The little finger and the thumb of a prosthetic hand end in soft rubber tips, 35 and 30 mm long from the end joint's axis. Each needs a rigid core, 240 a year in all.

With that axis as datum, the core turns between two ears 9 mm apart on a 2.45 mm pin. The pin has a groove at its middle, 2.2 mm wide and 2.0 mm across at the bottom, by which it must be kept from sliding out. A second pin, with a 2.8 mm journal, drives the core; it lies 4.7 mm from the axis, 38 degrees below the tip's direction on the palm side. The rubber begins 7 mm from the axis and is bonded on. Before a clutch slips, the little finger's tip can see 46 N, and the driving pin about 560 N.

The core is a small lever: a joint block with two cross holes, and a blade inside the rubber. I mill it from 7075-T6, from both sides and the end.

The block is 8.9 mm wide, for 0.1 mm of play between the ears. It is rounded to 4.2 mm about the axis, with a 2.4 mm lobe round the driving pin's 2.85 mm hole. Some 2 mm of metal stays between the two holes. An M2 thread from the back takes a set screw that stands in the hinge pin's groove.

The blade is 4 mm wide and 4.4 mm high at its root and ends 21 mm from the axis, which leaves 9 to 14 mm for rubber beyond it. A force of 46 N at 35 mm bends the root with 46 x 28 = 1,290 Nmm, about 100 MPa. Its back tapers by 1 in 12.

The part in FreeCAD (millimetres):

```python
"""Short core."""

import math
import FreeCAD as App
import Part
from FreeCAD import Vector

JOINT_PIN_D = 2.5
PLAY = 0.05
LEAD_IN = 0.3
CRANK_R = 4.7
CRANK_ANGLE = -38
JOURNAL_D = 2.8
CRANK_LOBE_R = 2.4
PIN_SCREW = (2, 3)
CORE_W, CORE_R, CORE_FACE = 8.9, 4.2, 7
BLADE_W = 4
SHORT_BLADE = 21
BLADE_PALM = -3
BLADE_BACK = 1.4
BLADE_TAPER = 1 / 12


def polar(radius, angle):
    return radius * math.cos(math.radians(angle)), radius * math.sin(math.radians(angle))


def profile(z, circles):
    """A face drawn anticlockwise round circles (x, y, radius): 0 is a corner, a negative radius a hollow."""
    normals = [math.degrees(math.atan2(b[1] - a[1], b[0] - a[0]) - math.acos((a[2] - b[2]) / math.dist(a[:2], b[:2]))) for a, b in zip(circles, [*circles[1:], circles[0]])]
    on = lambda c, angle: Vector(c[0], c[1], z) + Vector(*polar(c[2], angle), 0)
    edges = []
    for k, circle in enumerate(circles):
        before, after = normals[k - 1], normals[k]
        if circle[2]:
            turn = (after - before) % 360 - 360 * (circle[2] < 0)
            edges.append(Part.Arc(on(circle, before), on(circle, before + turn / 2), on(circle, after)).toShape())
        edges.append(Part.LineSegment(on(circle, after), on(circles[(k + 1) % len(circles)], after)).toShape())
    return Part.Face(Part.Wire(edges))


def hole(place, diameter, depth, lead_in):
    """A hole down from a place, with a 45 degree mouth."""
    radius = diameter / 2
    mouth = radius + lead_in
    wall = [(0, 1), (mouth, 1), (mouth, 0), (radius, -lead_in), (radius, -depth), (0, -depth), (0, 1)]
    face = Part.Face(Part.makePolygon([place + Vector(x, 0, z) for x, z in wall]))
    return face.revolve(place, Vector(0, 0, 1), 360)


CRANK = polar(CRANK_R, CRANK_ANGLE)
UP = Vector(0, 1, 0)


def tongue(end):
    """The blade that carries a rubber tip."""
    palm, back = BLADE_PALM, BLADE_BACK
    side = [(CORE_FACE, palm), (end, palm), (end, back - (end - CORE_FACE) * BLADE_TAPER), (CORE_FACE, back), (CORE_FACE, palm)]
    face = Part.Face(Part.makePolygon([Vector(x, y, -BLADE_W / 2) for x, y in side]))
    return face.extrude(Vector(0, 0, BLADE_W))


end = SHORT_BLADE

part = profile(-CORE_W / 2, [(0, 0, CORE_R), (*CRANK, CRANK_LOBE_R), (CORE_FACE, -CORE_R + 0.2, 0), (CORE_FACE, CORE_R, 0)]).extrude(Vector(0, 0, CORE_W))
part = part.fuse(tongue(end)).removeSplitter()
part = part.cut(hole(Vector(0, 0, CORE_W / 2), JOINT_PIN_D, CORE_W + 1, LEAD_IN))
part = part.cut(Part.makeCylinder(PIN_SCREW[0] / 2, CORE_R + 1, Vector(0, 0, 0), UP))
part = part.cut(hole(Vector(*CRANK, CORE_W / 2), JOURNAL_D + PLAY, CORE_W + 1, LEAD_IN))

result = part.removeSplitter()
Part.show(result)
```
